Closes the top of a square window cleaning robot and carries its hand strap. Datum: robot centre, z from the glass, y along the strap.
- Below its edge a bumper slides ±2 in y: top at z 66, outer half width 116, inner lip at 111.4.
- Four chassis posts at (±103, ±66) end at z 52. 2.9 mm screws come up 7.5 mm out of them.
- The strap is 39 wide, its underside at z 69.8. Its lower end slides 8 mm, so that the strap rises 21 for the hand. Fingers must get under it.
- End caps stand on z 68.3. Their 6.4 mm bosses reach z 63 at (±13, 81), (±13, −77.5) and (±13, −104), and are screwed from below.
- Openings: start button, 21 mm at y 94; cable plug, 14 × 12 at y −104; tank neck, 15.1 mm at (84, −71), under a flush lid of 41 × 21 centred on x 76. The lid's stub snaps into a 3.2 mm hole at (64, −71). Round the neck a 2.5 mm O-ring lies on the tank at z 66.8 and seals against the cover's underside at z 68.8.
- The start button's board hangs under the cover on two 2.2 mm screws at (±14, 104), its upper face at z 59.5.
- Inside, the fan reaches z 49 at the centre, and motor plugs z 69 at (47, 69) and (−47, −69).
- Pulling the robot off the glass: 100 N on the strap.
- Splash water. 30,000 a year.

The cover must hide a moving bumper, so its half width is 114. With the bumper pushed 2 mm aside, its lip stands at 113.4, and the gap stays covered along the edges. At two corners a sliver of 0.4 mm opens while it is pushed, as the cover's radius there is 10 and the lip's 4. A radius of 8 on the cover would close it.

I mould it in ABS with walls of about 2 mm. The edge slopes in at 24° and the roof lies at z 73. Both sides are hollow up to z 71, which clears the motor plugs by 2 mm.

A channel along the middle, floor at z 68.3, takes strap and caps. Between the caps a well goes down to z 57 and leaves 12.8 mm under the flat strap. Beside the strap the well is open by only 6 mm, too little for a finger to pass, so fingertips take the strap by its edges and lift it. Raised by its 21 mm, its middle stands 18 above the roof, which lets the fingers in from the side, and leaves them about 34 above the well's floor. The well's underside at z 55 is 6 mm above the fan.

Six sockets receive the caps' bosses, with floors 2 thick for screws from below, so no screw shows on top. Four long bosses reach down to the chassis posts. The 100 N pull is 25 N on each of their screws. Round the tank's neck an oval recess takes the filler's lid and leaves room for a finger nail.

CAD program (FreeCAD, mm):

```python
"""Top cover."""

import math
import FreeCAD as App
import Part
from FreeCAD import Vector

DRAFT = 1  # degrees, on moulded walls
SLIM_DRAFT = 0.6  # on deep walls and on faces that run
WALL = 2  # of the robot's mouldings
BOARD_T = 1.6
SMALL, USUAL, STRONG = 2.2, 2.9, 3.5  # thread-forming screws
PILOT = {SMALL: 1.75, USUAL: 2.3, STRONG: 2.8}
CLEAR = {SMALL: 2.6, USUAL: 3.3, STRONG: 4}
BOSS = {SMALL: 5.2, USUAL: 6.4, STRONG: 7.6}
COVE = 1


def both(x, y):
    """A point and its mirrored twin across x = 0."""
    return [(x, y), (-x, y)]


def four(x, y):
    return both(x, y) + both(x, -y)


CORNER_R = 10
TOWERS, TOWER_Z = four(103, 66), 52  # the chassis posts, through which the cover's screws come
BUMPER_TOP = 66
COVER_HALF, COVER_Z, COVER_TOP, COVER_BEVEL = 114, BUMPER_TOP + 0.3, 73, 24
CHANNEL_Z, CHANNEL_HALF, CHANNEL_LIP = COVER_Z + WALL, 26.5, 35
WELL_HALF, WELL_END, WELL_Z = 25.5, 68, 57  # room for the fingers under the strap
STRAP_Z = 69.8
STRAP_POSTS, CAP_POST_Z = both(13, 81) + both(13, -77.5), 63
BUTTON_Y = 94
RING_D = 21.4
CABLE_Y = -104
CABLE_CAP_POSTS, CABLE_WINDOW = both(13, CABLE_Y), (14, 12)  # the window passes the cable's plug and the eye of its safety line
BUTTON_BOARD_Z = 57.9
BUTTON_BOARD_SCREWS = both(14, 104)
PLUG_X, PLUG_Y, PLUG_L, PLUG_W, PLUG_Z = 76, -71, 41, 21, 70.8
FILLER_X = 84
NECK_OUT = 15
TETHER_X = 64


def narrowing(z0, z1, draft):
    """How far a wall with this draft leans in between z0 and z1."""
    return abs(z1 - z0) * math.tan(math.radians(draft))


def box(x0, x1, y0, y1, r, z0, z1, draft=DRAFT):
    """A block with round corners from z0 to z1, narrowing on the way by its draft."""
    centres = [(x1 - r, y0 + r, -90), (x1 - r, y1 - r, 0), (x0 + r, y1 - r, 90), (x0 + r, y0 + r, 180)]
    sections = []
    for z, radius in ((z0, r), (z1, r - narrowing(z0, z1, draft))):
        arcs = []
        for x, y, start in centres:
            angles = [math.radians(start + turn) for turn in (0, 45, 90)]
            arcs.append(Part.Arc(*[Vector(x + radius * math.cos(a), y + radius * math.sin(a), z) for a in angles]))
        edges = []
        for arc, following in zip(arcs, arcs[1:] + arcs[:1]):
            edges += [arc.toShape(), Part.LineSegment(arc.EndPoint, following.StartPoint).toShape()]
        sections.append(Part.Wire(edges))
    return Part.makeLoft(sections, True, True)


def discs(d, points, z0, z1, draft=DRAFT):
    """Round bars from z0 to z1, narrowing on the way by their draft."""
    height, direction = abs(z1 - z0), Vector(0, 0, math.copysign(1, z1 - z0))
    if not draft:
        return [Part.makeCylinder(d / 2, height, Vector(x, y, z0), direction) for x, y in points]
    end = d / 2 - narrowing(z0, z1, draft)
    return [Part.makeCone(d / 2, end, height, Vector(x, y, z0), direction) for x, y in points]


def oval(length, width, x, y, z0, z1, draft=DRAFT):
    """A slot-shaped block, its length along x."""
    h = (length - width) / 2
    sections = []
    for z, r in ((z0, width / 2), (z1, width / 2 - narrowing(z0, z1, draft))):
        a, b = Vector(x - h, y - r, z), Vector(x + h, y - r, z)
        c, d = Vector(x + h, y + r, z), Vector(x - h, y + r, z)
        sections.append(Part.Wire([
            Part.LineSegment(a, b).toShape(),
            Part.Arc(b, Vector(x + h + r, y, z), c).toShape(),
            Part.LineSegment(c, d).toShape(),
            Part.Arc(d, Vector(x - h - r, y, z), a).toShape(),
        ]))
    return Part.makeLoft(sections, True, True)


def bosses(piece, screw, points, z0, z1):
    """Screw bosses from z0 to z1, each cored nearly to its foot."""
    core_end = z0 + math.copysign(max(0.8, abs(z1 - z0) - 10 * PILOT[screw]), z1 - z0)
    piece = piece.fuse(discs(BOSS[screw], points, z0, z1, SLIM_DRAFT)).removeSplitter()
    return piece.cut(discs(PILOT[screw], points, z1, core_end, SLIM_DRAFT))


def level_edges(piece, z):
    """The edges that lie at height z."""
    return [e for e in piece.Edges if all(abs(v.Z - z) < 0.01 for v in e.Vertexes)]


def recess(grow, z0, z1, draft=DRAFT):
    # longer than the plug, for a finger nail
    return oval(PLUG_L + 4 + grow, PLUG_W + 1 + grow, PLUG_X + 1.5, PLUG_Y, z0, z1, draft)


edge = COVER_HALF - WALL - 0.2
sockets = STRAP_POSTS + CABLE_CAP_POSTS

cover = box(-COVER_HALF, COVER_HALF, -COVER_HALF, COVER_HALF, CORNER_R, COVER_Z, COVER_TOP, COVER_BEVEL)
cover = cover.makeFillet(1.5, level_edges(cover, COVER_TOP))

# the channel, with its round shoulders
shoulder = [(CHANNEL_HALF, CHANNEL_Z), (CHANNEL_HALF + 5, COVER_TOP), (CHANNEL_LIP + 5, COVER_TOP), (CHANNEL_LIP + 5, COVER_TOP + 2)]
corners = shoulder + [(-x, z) for x, z in shoulder[::-1]]
profile = Part.makePolygon([Vector(x, -COVER_HALF - 1, z) for x, z in corners + corners[:1]])
channel = Part.Face(profile).extrude(Vector(0, 2 * COVER_HALF + 2, 0))
for (x, z), radius in zip(shoulder, (2, 9)):
    channel = channel.makeFillet(radius, [
        e for e in channel.Edges
        if all(abs(abs(v.X) - x) < 0.01 and abs(v.Z - z) < 0.01 for v in e.Vertexes) and e.Length > COVER_HALF
    ])
cover = cover.cut(channel).removeSplitter()

# the hollows on both sides of it
cover = cover.cut([
    box(CHANNEL_HALF + 3.5, edge, -edge, edge, CORNER_R - WALL, COVER_Z, COVER_TOP - WALL, COVER_BEVEL),
    box(-edge, -CHANNEL_HALF - 3.5, -edge, edge, CORNER_R - WALL, COVER_Z, COVER_TOP - WALL, COVER_BEVEL),
])
cover = cover.makeFillet(COVE, level_edges(cover, COVER_TOP - WALL))

# the well under the strap
well_x, well_y = WELL_HALF + WALL - 0.2, WELL_END + WALL - 0.2
cover = cover.fuse(box(-well_x, well_x, -well_y, well_y, 8, COVER_Z, WELL_Z - WALL, 5)).removeSplitter()
cover = cover.makeFillet(COVE + WALL, level_edges(cover, WELL_Z - WALL))
cover = cover.makeFillet(COVE, [
    e for e in level_edges(cover, COVER_Z)
    if abs(e.CenterOfMass.x) < well_x + 0.1 and abs(e.CenterOfMass.y) < well_y + 0.1
])
cover = cover.cut(box(-WELL_HALF, WELL_HALF, -WELL_END, WELL_END, 6, CHANNEL_Z, WELL_Z, 5))
cover = cover.makeFillet(COVE, level_edges(cover, WELL_Z))

cover = cover.fuse(discs(10, sockets, COVER_Z, CAP_POST_Z - WALL)).removeSplitter()
cover = cover.fuse(discs(9.6, STRAP_POSTS, CHANNEL_Z, STRAP_Z)).removeSplitter()  # the strap lies on these
cover = cover.cut(discs(BOSS[USUAL] + 0.6, sockets, STRAP_Z, CAP_POST_Z))
cover = cover.cut(discs(CLEAR[USUAL], sockets, CAP_POST_Z - WALL, CAP_POST_Z, 0))
cover = cover.cut(discs(RING_D - 0.4, [(0, BUTTON_Y)], COVER_Z, CHANNEL_Z, 0))
cover = cover.cut(oval(*CABLE_WINDOW, 0, CABLE_Y, COVER_Z, CHANNEL_Z, 0))
cover = bosses(cover, SMALL, BUTTON_BOARD_SCREWS, COVER_Z, BUTTON_BOARD_Z + BOARD_T)
cover = bosses(cover, USUAL, TOWERS, COVER_TOP - WALL, TOWER_Z)
cover = cover.fuse(recess(3.6, COVER_TOP - WALL, PLUG_Z - WALL)).removeSplitter()
cover = cover.cut(recess(0, COVER_TOP, PLUG_Z, 3))
cover = cover.cut(
    discs(NECK_OUT + 0.7, [(FILLER_X, PLUG_Y)], PLUG_Z - WALL, PLUG_Z, 0)
    + discs(3.2, [(TETHER_X, PLUG_Y)], PLUG_Z - WALL, PLUG_Z, 0)
)

result = cover.removeSplitter()
Part.show(result)
```
